Two posts, front and rear, carry the grip of a box with sliding-out trays. Design the post. Heights are from the box's underside, and depths outward from its front face, on the post's centre line.

- Base wall: flat, 56 mm high, with pilots for two 3 x 18 countersunk wood screws at 20 and 44 mm. At least 9 mm of screw must enter it. The post is glued to it as well.
- Grip: a 22 mm round bar with its axis 318 mm up. Its end is 1 mm out from the face and takes glue and a 3 x 30 countersunk screw.
- Trays: they stand above the base, flush with its face, and come in from both sides to 1.5 mm from the centre line. They need 1 mm of clearance. Pushed askew, a corner may arrive up to 3 mm too far out, between 62 and 194 mm up.
- Links: the nearest is 29 mm from the centre line.

The full box hangs from the two posts with 50 N. The top may be at most 370 mm up. The owner paints it. 40,000 a year.

Strength is easy: each post takes 25 N on two screws. Letting the trays past is what shapes it.

The post is straight-grained pine strip, 329 x 24 x 9 mm, and ends level with the top of the grip. At 9 mm thick it lets the foot screws enter the base by 9.3 mm. Two of them, 24 mm apart, and the glue keep the post from turning.

From 54 mm up, just below the base's rim, the inner face is cut back by 1 mm. That is the trays' clearance, and it also meets the end of the grip. The foot below stays full, to bear on the base.

For trays that come in askew, both inner edges have a ramp 4 mm wide and 2 mm deep, at full depth from 62 to 194.5 mm up. With the relief, the edge stands 3 mm clear and guides the corner in.

The top's 6 mm corners, the relief and the ramps are routed in one set-up. The three countersunk holes are drilled in a jig.

The model, in FreeCAD:

```python
"""Upright. Lies along x from its foot, with its outer face up."""

import FreeCAD as App
import Part
from FreeCAD import Vector

TIER = 56  # height of the base and of each tray
EASE = 0.5  # bevel on the outer edges
RIM = 12.5  # height of a lid's frame
PANEL_T = 4
LID_Z = 3 * TIER
UPRIGHT_W, UPRIGHT_T, UPRIGHT_H, UPRIGHT_CORNER = 24, 9, 329, 6
RELIEF = 1  # lets the trays pass the uprights
FOOT_H = TIER - 2  # the part of an upright that bears on the base
RAMP_W, RAMP_DEEP = 4, 2  # lead-in on both inner edges, for a stack that is shut askew
RAMP_FROM, RAMP_TO = TIER + 6, LID_Z + RIM + PANEL_T + 10  # the heights between which the trays' corners come in
RAMP_RUN, RAMP_RISE = 12, 3  # a ramp's ends run out at this slope
FOOT_SCREWS = [20, 44]
GRIP_Z = 318
CLEAR_D = 3.2
SINK_D = 6.6

upright = Part.makeBox(UPRIGHT_H, UPRIGHT_W, UPRIGHT_T, Vector(0, -UPRIGHT_W / 2, 0))
corners = [
    e for e in upright.Edges
    if e.BoundBox.XMin > UPRIGHT_H - 0.1 and e.BoundBox.ZLength > 1
]
upright = upright.makeFillet(UPRIGHT_CORNER, corners)
outer = [e for e in upright.Edges if e.BoundBox.ZMin > UPRIGHT_T - 0.1]
upright = upright.makeChamfer(EASE, outer)

relief = Part.makeBox(UPRIGHT_H, UPRIGHT_W, RELIEF, Vector(FOOT_H, -UPRIGHT_W / 2, 0))
upright = upright.cut(relief)

for s in (1, -1):
    origin = Vector(0, s * (UPRIGHT_W / 2 - RAMP_W), RELIEF)
    across = Vector(0, RAMP_W, s * RAMP_DEEP).normalize()
    up = Vector(0, -s * RAMP_DEEP, RAMP_W).normalize()
    start = origin - across * (2 * RAMP_W)
    points = [
        start + Vector(x, 0, 0) + up * y
        for x, y in [
            (RAMP_FROM - RAMP_RUN, -RAMP_RISE),
            (RAMP_TO + RAMP_RUN, -RAMP_RISE),
            (RAMP_TO, 0),
            (RAMP_FROM, 0),
        ]
    ]
    profile = Part.Face(Part.makePolygon(points + points[:1]))
    ramp = profile.extrude(across * (4 * RAMP_W))
    upright = upright.cut(ramp)

for x in (*FOOT_SCREWS, GRIP_Z):
    hole = Part.makeCylinder(CLEAR_D / 2, UPRIGHT_T + 2, Vector(x, 0, -1))
    sink = Part.makeCone(0, SINK_D / 2, SINK_D / 2, Vector(x, 0, UPRIGHT_T - SINK_D / 2))
    upright = upright.cut(hole).cut(sink)

result = upright
Part.show(result)
```
